This flange passes a robot elbow's torque, 433 Nm at the peak and 505 Nm from the brake, to the forearm. Distances run outward from the gear's output face. There the gear ring is 109.98 mm across, with sixteen M5 screws on a 100 mm circle. A 47 mm ball bearing fills the first 7 mm, with a spring 2 mm high behind it, and a 20 mm cable tube is pressed in on the axis. A lip seal runs on 130 mm from 0.5 to 7.5 mm. The forearm's socket, 150 mm H7, spans 9.5 to 23.5 mm and has a floor 4 mm wide. Twenty radial M5 x 16 screws sit at its half depth, every 18° from 9°, and a 4 mm pin at 0°. A wire strap needs two M3 threads 65 mm off the axis, at ±90°. Grease inside, spray outside; 1,000 a year.

One turned piece takes gear, bearing, seal and socket, so all of them share an axis. The plate is 16 mm thick. Even without friction, 505 Nm puts only 505 / (16 × 0.05) = 630 N on each gear screw.

A recess 3 mm deep and 110.02 mm across centres the flange on the gear ring with 0.04 mm of play. The bearing's seat is 9 mm deep, for bearing and spring, and leaves a 7 mm long bore for the tube.

Outside, a 149.98 mm spigot fits the socket. Its radial threads are blind, so no path opens to the inside, and an O-ring groove 1.2 mm deep in the end face seals on the socket's floor. A dish 7.5 mm deep takes the gear screws' heads, so the strap can lie flat across the end.

6061 keeps weight off the arm, but a seal's lip would wear it bare, so the flange is hard anodised.

CAD program (CadQuery, mm):

```python
"""Medium output flange. The gear's output face lies at z = -89, and outward is -z."""

import cadquery as cq

LEAD_IN = 0.5
SLIP = 0.04  # play of a pilot or a bonded seat, on the diameter
CLOSE = 0.02  # play of the ground pilots in a gear unit or a fixture, on the diameter
PRESS = 0.02  # interference, on the diameter
SEAM_GAP = 1.5
SEAM_PLAY = 0.02  # least play of a spigot in its H7 socket, on the diameter
CORD_GROOVE = 2
CORD_DEPTH = 1.2
SOCKET_FLOOR = 4
DOWEL, DOWEL_LENGTH = 4, 10
SPRING_ROOM = 2
FLANGE_PLATE = 16
FLANGE_RECESS = 3
BEARING_WIDTH = 7
METRIC = {3: dict(pitch=0.5, core=2.5, clear=3.4), 5: dict(pitch=0.8, core=4.2, clear=5.5)}

# The seam
seat, bore, depth, count, m, screw = 80.5, 75, 14, 20, 5, 16
spigot = bore - SEAM_PLAY / 2
groove = bore - SOCKET_FLOOR + (SOCKET_FLOOR - CORD_GROOVE) / 2
inner = seat - max(screw, DOWEL_LENGTH + 3) - 0.5

# The joint and its shaft
face, gear_sunk, gear_m = -97, 8, 5
ring, ring_screws, seal = 55, 50, 65
bearing_outer, tube_end = 47 / 2, 20 / 2
spigot_end = face - SEAM_GAP - depth
out = face + gear_sunk  # the gear's output face
spring_z = out - BEARING_WIDTH - SPRING_ROOM
tube_z = out - FLANGE_PLATE
STRAP_SCREWS = 65


def tap_room(m):
    """How far the tap drill goes past the thread."""
    return 3 * METRIC[m]["pitch"]


def radial_tool(profile, z):
    """A round cutter along +x at height z, from (distance from the flange's axis, radius)."""
    return cq.Workplane("XY").polyline(profile).close().revolve(360, (0, 0), (1, 0)).translate((0, 0, z))


# The output flange's outside, its dished side and its gear side
c = LEAD_IN
top, dish, recess = out + FLANGE_RECESS, ring_screws + gear_m + 1, ring + (SLIP - CLOSE) / 2
outside = [(seal - c, top), (seal, top - 3 * c), (seal, face - 0.6), (spigot, face - 0.6),
           (spigot, spigot_end + c), (spigot - c, spigot_end)]
dished = [(dish, spigot_end), (dish, tube_z), (tube_end, tube_z)]
gear_side = [(tube_end, spring_z - 0.3), (tube_end + 0.3, spring_z), (bearing_outer, spring_z), (bearing_outer, out - c),
             (bearing_outer + c, out), (recess, out), (recess, top - c), (recess + c, top)]
part = cq.Workplane("XZ").polyline(outside + dished + gear_side).close().revolve(360, (0, 0), (0, 1))

# Gear screws
part = part.cut(
    cq.Workplane("XY", origin=(0, 0, tube_z))
    .polarArray(ring_screws, 0, 360, 16)
    .circle(METRIC[gear_m]["clear"] / 2)
    .extrude(FLANGE_PLATE)
)

# O-ring groove
part = part.cut(
    cq.Workplane("XY", origin=(0, 0, spigot_end))
    .circle(groove + CORD_GROOVE)
    .circle(groove)
    .extrude(CORD_DEPTH)
)

# Threads and dowel hole around the spigot
seam_z = face - SEAM_GAP - depth / 2
thread_end, core = inner - 1, METRIC[m]["core"] / 2
thread = radial_tool(
    [(spigot + 1, 0), (spigot + 1, m / 2), (thread_end, m / 2), (thread_end, core),
     (thread_end - tap_room(m), core), (thread_end - tap_room(m), 0)], seam_z)
for k in range(count):
    part = part.cut(thread.rotate((0, 0, 0), (0, 0, 1), (180 + 360 * k) / count))

dowel_end, dowel_r = seat - DOWEL_LENGTH - 1, (DOWEL - PRESS) / 2
part = part.cut(radial_tool(
    [(seat + 1, 0), (seat + 1, dowel_r), (dowel_end, dowel_r), (dowel_end - 0.28 * DOWEL, 0)], seam_z))

# Strap threads
for d, length in ((3, 7), (METRIC[3]["core"], 7 + tap_room(3))):
    part = part.cut(
        cq.Workplane("XY", origin=(0, 0, spigot_end))
        .pushPoints([(0, STRAP_SCREWS), (0, -STRAP_SCREWS)])
        .circle(d / 2)
        .extrude(length)
    )

result = part
```
